- Presses on the tongue of a removable electrode shelf, so that RF current passes from an aluminium bar to the shelf.
- Datum: rear face of the upright bar, at mid-thickness of the tongue; y forward, z up.
- The tongue is 3 thick and 13.5 wide. It comes through a slot in the bar from the front and ends at y = -11.
- The slot is 18 wide, from z = -1.5 to 2.5.
- The bar has two 2.1 holes at x = ±4.5, z = 8.
- A plate stands at y = -20.
- About 10 N on the tongue, kept through repeated loading by hand. The shelf must slide in and out without catching.
- Vacuum, oxygen plasma, 120 °C.
- 750 a year.

The contact must spring for years at 120 °C in oxygen, so it is hard 301 strip, 0.3 mm thick. It is cut, formed on the multi-slide, tumbled and passivated.

A flat root 16 mm wide lies on the bar, with two 2.1 mm rivet holes. Just above the slot the strip bends rearward and slopes down for 7 mm. That slope is the ramp which the entering tongue lifts. The last 3 mm turn up again, so no edge digs into the shelf as it is drawn out.

The force comes from the bend at the root: it is formed 4 degrees more open than it sits on the tongue, through 69 degrees instead of 73, so the free slope hangs lower. That gives an estimated 10 N, still to be measured. The bending stress is then 10 x 7/(16 x 0.3²/6) = 292 MPa, modest for hard 301. At y = -10 the tip stays well clear of the plate behind.

The model, in build123d:

```python
"""Contact clip, drawn as it sits on the tongue. It is formed with its slope 4 degrees further down."""

import math
from build123d import *

SHEET = 1.2  # default thickness in folded(); the clip gives its own, and an inside radius of four times that
SHELF_T = 3
CLIP_W, CLIP_T, CLIP_RIVET_X, CLIP_RIVET_Z, RIVET_HOLE = 16, 0.3, 4.5, 8, 2.1
PX = (1, 0, 0)
PY = (0, 1, 0)
PZ = (0, 0, 1)
CUT = Mode.SUBTRACT
ORIGIN = [(0, 0)]


def circles(d, spots=ORIGIN):
    with BuildSketch(mode=Mode.PRIVATE) as sketch:
        with Locations(*spots):
            Circle(d / 2)
    return sketch.sketch


def outline(*corners):
    """A polygon; a third number rounds that corner."""
    points = [c[:2] for c in corners]
    if sum(a[0] * b[1] - a[1] * b[0] for a, b in zip(points, points[1:] + points[:1])) < 0:
        points.reverse()
    with BuildSketch(mode=Mode.PRIVATE) as sketch:
        Polygon(*points, align=None)
        for u, v, radius in (c for c in corners if len(c) == 3):
            fillet(sketch.vertices().sort_by_distance((u, v, 0))[0], radius)
    return sketch.sketch


def folded(*path, t=SHEET, r=None):
    """Section of bent sheet. The path runs along the face that is outside at the first bend."""
    r = r or t
    points = [Vector(p) for p in path]
    ways = [(b - a).normalized() for a, b in zip(points, points[1:])]
    side = math.copysign(1, ways[0].cross(ways[1]).Z)
    normals = [Vector(-w.Y, w.X) * side for w in ways]
    near, far = [path[0]], [tuple(points[0] + normals[0] * t)[:2]]
    for k in range(1, len(points) - 1):
        outside = ways[k - 1].cross(ways[k]).Z * side > 0
        across = points[k] + (normals[k - 1] + normals[k]) * (t / (1 + normals[k - 1].dot(normals[k])))
        near.append((*path[k], r + t * outside))
        far.append((across.X, across.Y, r + t * (not outside)))
    return outline(*near, path[-1], tuple(points[-1] + normals[-1] * t)[:2], *far[::-1])


def prism(axis, a, b, sketch, mode=Mode.ADD):
    """Extrudes a sketch from a to b along an axis. It is drawn in y, z for X, in x, z for Y and in x, y for Z."""
    plane, way = {"X": (Plane.YZ.offset(min(a, b)), PX), "Y": (Plane.XZ.offset(-min(a, b)), PY), "Z": (Plane.XY.offset(min(a, b)), PZ)}[axis]
    extrude(plane * sketch, abs(b - a), dir=way, mode=mode)


def holes(axis, a, b, d, spots=ORIGIN):
    prism(axis, a, b, circles(d, spots), CUT)


with BuildPart() as clip:
    prism("X", -CLIP_W / 2, CLIP_W / 2, folded((0, CLIP_RIVET_Z + 3.2), (0, 3.5), (-7, SHELF_T / 2 - 0.12), (-10, 3), t=CLIP_T, r=4 * CLIP_T))
    holes("Y", -1, 0, RIVET_HOLE, [(x, CLIP_RIVET_Z) for x in (-CLIP_RIVET_X, CLIP_RIVET_X)])

result = clip.part
```
